A floor robot sweeps dust inward with two spinning side brushes. This part joins three bristle bundles to the drive.
- Datum: drive axis, heights above the floor.
- Drive peg: 5.5 mm square at the top, from 11.8 down to 6.5 mm; its draft of 0.55 degrees a side leaves 5.4 mm at the end. Above it the shaft is round, 7.8 mm across, and its shoulder at 11.8 mm is the hub's stop. Two opposite faces have notches 0.6 mm deep at 9.3 mm, with 45 degree flanks.
- Users push the brush on and pull it off by hand.
- Bundles: nylon, about 4 mm wide and 2 mm high at the root, 120 degrees apart. They start at radius 17 mm and height 8.3 mm, droop by 15 degrees and reach radius 76 mm.
- A felt seal lies on top at 11.8 mm. Keep at least 3 mm off the floor.
- Torque: 0.05 Nm running, 0.15 Nm jammed, at 160 rpm.
- Bristles hit chair legs all day.
- 200,000 a year.

Bristles break where they leave a hard holder, so the hub is soft: TPE, injected round the three bundles as they lie straight in the mould. That also saves any clamp or glue.

Each bundle sits in a sleeve that reaches out to radius 27 mm, which gives 10 mm of grip. The sleeve droops with the bristles and bends with them at a chair leg. If one bundle jams, it takes the whole 0.15 Nm: 0.15 / 0.076 = 2 N at its tip.

The middle is a dome 30 mm across, hollow from above. Its wall is 2 mm thick at the centre and thins to 1 mm at the outer corner of the hollow, where 0.15 Nm shears it with only 150 / (2π x 13² x 1) = 0.14 MPa. The round underside, 4.2 mm off the floor, slides over cables and rug edges. The sleeves' ends hang lower, at 3.4 mm, which still keeps the 3 mm.

A boss 14 mm across surrounds the peg. In it lies a hard liner of polypropylene, a piece of its own that is moulded in like the bundles: a square tube, 8 mm outside, from 6.2 mm up to the hub's top. Inside it is 5.55 mm at the top and narrows with the peg's draft to 5.44 mm at the bottom. It has two opposite windows, 3.6 mm wide, 2 mm high inside and 2.8 mm outside. Through them two soft ridges reach the peg's notches and click in; each yields to the hand at about 5.5 x 0.55 / 4.8 x 3.6 x 2 = 4.5 N. The socket's floor is at 6.2 mm, 0.3 mm below the peg, so the hub seats at its top.

Without the liner, the socket would not hold a jammed brush. At 0.15 Nm the peg's edges press its walls with 3 x 150 / (5.3 x 5.5²) = 2.8 MPa. In a plain boss of 11 mm, TPE of 70 Shore A, with a modulus of about 5.5 MPa, then yields by 2.8 / 5.5 x 2.8 mm = 1.4 mm, and 1.1 mm is enough for the peg to turn round in it. Polypropylene bears about 30 MPa.

The liner is square outside too, for a round one of 8 mm would have less than 0.1 mm left at the socket's corners. It presses the TPE round it with 3 x 150 / (5.6 x 8²) = 1.3 MPa, which yields by 1.3 / 5.5 x 3 mm = 0.7 mm; to turn, the liner would need 1.7 mm. So it holds even without a bond. The TPE is still a grade that bonds to polypropylene, which keeps the liner in place when the brush is pulled off.

As the liner narrows with the peg, it has 0.05 mm of play on it at every height. The hub can tilt by that about the shoulder's edge, 31 mm from the far sleeve's end, which sinks by 0.05 / 5.3 x 31 = 0.3 mm to 3.1 mm. A straight bore would have 0.15 mm of play at the peg's end, and the sleeve would sink by (0.05 + 0.15) / 2 / 5.3 x 31 = 0.6 mm to 2.8 mm, which is too low.

The model, in build123d:

```python
"""Brush hub."""

import functools
import math
from build123d import *

THIN = 2.0
DRAFT = 0.55
BRUSH_R = 76
HUB_R = 15
SLEEVE_TO = 27
BRUSH_DROOP = 15
HUB_LOW, HUB_WIDE, HUB_TOP, TUFT_FROM, TUFT_Z, TUFT_D, TUFT_W = 4.2, 8.3, 11.8, 17, 8.3, 3, 11
PEG = 5.5
PEG_NOTCH = 0.6
LINER, WINDOW = 8, 3.6  # the hard liner's width outside, and that of its two windows; inside it is 5.55 square at the top, and narrows with the peg
SIDES = (1, -1)


def polar(r, angle, about=(0, 0)):
    return (about[0] + r * math.cos(math.radians(angle)), about[1] + r * math.sin(math.radians(angle)))


def outline(points):
    """A face inside corners (x, y), or (x, y, radius) where rounded."""
    corners = list(points)
    if sum(a[0] * b[1] - a[1] * b[0] for a, b in zip(corners, corners[1:] + corners[:1])) < 0:
        corners.reverse()
    face = Face(Wire.make_polygon([p[:2] for p in corners]))
    for x, y, *r in corners:
        if r and r[0]:
            face = face.fillet_2d(r[0], [face.vertices().sort_by_distance((x, y, 0))[0]])
    return face


def disc(d, at=(0, 0)):
    return Face(Wire.make_circle(d / 2, Plane((*at, 0))))


def regular(across_flats, count):
    """A square or hexagon with a flat toward +y."""
    return outline([polar(across_flats / 2 / math.cos(math.pi / count), 90 + (k + 0.5) * 360 / count) for k in range(count)])


def one(shape):
    """The single face that a combination of sketches leaves."""
    return max(shape.faces(), key=lambda f: f.area)


def prism(sketch, z0, z1, draft=DRAFT, on=Plane.XY):
    """The sketch at z0 of a plane, drawn to z1, its sides leaning in by the draft."""
    solid = Solid.extrude(one(sketch).moved(Pos(0, 0, z0)), (0, 0, z1 - z0))
    if draft:
        walls = [f for f in solid.faces() if abs(f.normal_at().Z) < 0.5]
        solid = solid.draft(walls, Plane((0, 0, z0), z_dir=(0, 0, z1 - z0)), draft)
    return solid.moved(on.location)


def turned(profile, at=(0, 0), z=0):
    """A profile of (r, z) corners, or a face, revolved about an upright axis. The seam lies off the planes of symmetry."""
    face = profile if isinstance(profile, Face) else outline(profile)
    return Solid.revolve(face.moved(Plane.XZ.location), 360, Axis.Z).moved(Location((*at, z), (0, 0, 93)))


def section(sketch, y0, y1):
    """A side view (x, z) drawn from y0 to y1."""
    return prism(sketch, -y0, -y1, 0, Plane.XZ)


def many(sketches):
    return sketches if isinstance(sketches, list) else [sketches]


def pad(sketches, z0, z1, draft=DRAFT, on=Plane.XY):
    add([prism(s, z0, z1, draft, on) for s in many(sketches)])


def pocket(sketches, z0, z1, draft=DRAFT, on=Plane.XY):
    add([prism(s, z0, z1, draft, on) for s in many(sketches)], mode=Mode.SUBTRACT)


def bosses(points, d, z0, z1, draft=DRAFT):
    """Drafted posts from z0, d across at their free end z1."""
    pad([disc(d + 2 * abs(z1 - z0) * math.tan(math.radians(draft)), p) for p in points], z0, z1, draft)


def cut(solids):
    add(solids, mode=Mode.SUBTRACT)


def peg_notches(depth, reach=1, half=PEG / 2 + 0.5):
    """Two notches across the peg, with 45 degree flanks, into which the brush clicks."""
    x, z = PEG / 2, HUB_TOP - 2.5
    notch = section(outline([(x + reach, z - 1.4), (x + 1 - depth, z - 1.4), (x - depth, z - 0.4), (x - depth, z + 0.4), (x + 1 - depth, z + 1.4), (x + reach, z + 1.4)]), -half, half)
    return [notch.rotate(Axis.Z, a) for a in (0, 180)]


def tuft_level(r):
    """The height of a free tuft's middle at that radius."""
    return TUFT_Z - (r - TUFT_FROM) * math.tan(math.radians(BRUSH_DROOP))


@functools.cache
def make_bristle_tuft(free=False):
    """A bundle of nylon bristles along +x that fans out flat. Free, it is straight and ends 7.5 below the floor, which bends it until its tip lies flat."""
    held, w, tip = SLEEVE_TO + 0.5, TUFT_D / 2 + 0.5, 0.6

    def fibre(side):
        root, bend = (held, tuft_level(held) + side), Vector(*polar(1, -BRUSH_DROOP))
        start = [Edge.make_line((TUFT_FROM, tuft_level(TUFT_FROM) + side), root)]
        if free:
            return start + [Edge.make_line(root, (BRUSH_R, tuft_level(BRUSH_R) + side * tip))]
        level = tip + side * tip
        lands = (held + (root[1] - level) / math.tan(math.radians(BRUSH_DROOP / 2)), level)
        return start + [Edge.make_tangent_arc(root, bend, lands), Edge.make_line(lands, (BRUSH_R, level))]

    upper, lower = map(fibre, SIDES)
    fan = [(TUFT_FROM, w), (held, w), (held + 18, 3), (BRUSH_R, TUFT_W / 2)]
    with BuildPart() as p:
        add(section(Face(Wire([*upper, *lower, Edge.make_line(upper[0] @ 0, lower[0] @ 0), Edge.make_line(upper[-1] @ 1, lower[-1] @ 1)])), -TUFT_W, TUFT_W))
        add(prism(outline(fan + [(x, -y) for x, y in fan[::-1]]), -20, 20, 0), mode=Mode.INTERSECT)
        pocket([outline([(held + 20, k * 1.2), (BRUSH_R + 1, k * 2.3 - 0.25), (BRUSH_R + 1, k * 2.3 + 0.25)]) for k in (-1.5, -0.5, 0.5, 1.5)], -20, 20, 0)
    return p.part


def hub_dome(inset):
    r, low = HUB_R - inset, HUB_LOW + inset
    return Face(Wire([Edge.make_three_point_arc((0, low), (0.6 * r, low + 0.33 * (HUB_WIDE - low)), (r, HUB_WIDE)), *Wire.make_polygon([(r, HUB_WIDE), (r - 0.1 + inset / 10, HUB_TOP), (0, HUB_TOP), (0, low)], close=False).edges()]))


end = tuft_level(SLEEVE_TO)
sleeve = outline([(HUB_R - 3, TUFT_Z - 2.2), (TUFT_FROM, TUFT_Z - 2.2), (SLEEVE_TO, end - 2.2), (SLEEVE_TO, end + 2.4), (TUFT_FROM, TUFT_Z + 2.6), (HUB_R - 3, TUFT_Z + 2.8)])
with BuildPart() as p:
    add(turned(hub_dome(0)))
    add([section(sleeve, -3.3, 3.3).rotate(Axis.Z, 120 * k) for k in range(3)])
    cut(turned(hub_dome(THIN)))
    bosses([(0, 0)], LINER + 6, HUB_LOW + 1.5, HUB_TOP)
    cut(prism(regular(LINER, 4), HUB_TOP, HUB_LOW + THIN, 0) - peg_notches(PEG_NOTCH - 0.05, 2, WINDOW / 2))  # room for the liner and the peg; two ridges reach in through the liner's windows
    cut([make_bristle_tuft(True).rotate(Axis.Z, 120 * k) for k in range(3)])

result = p.part
```
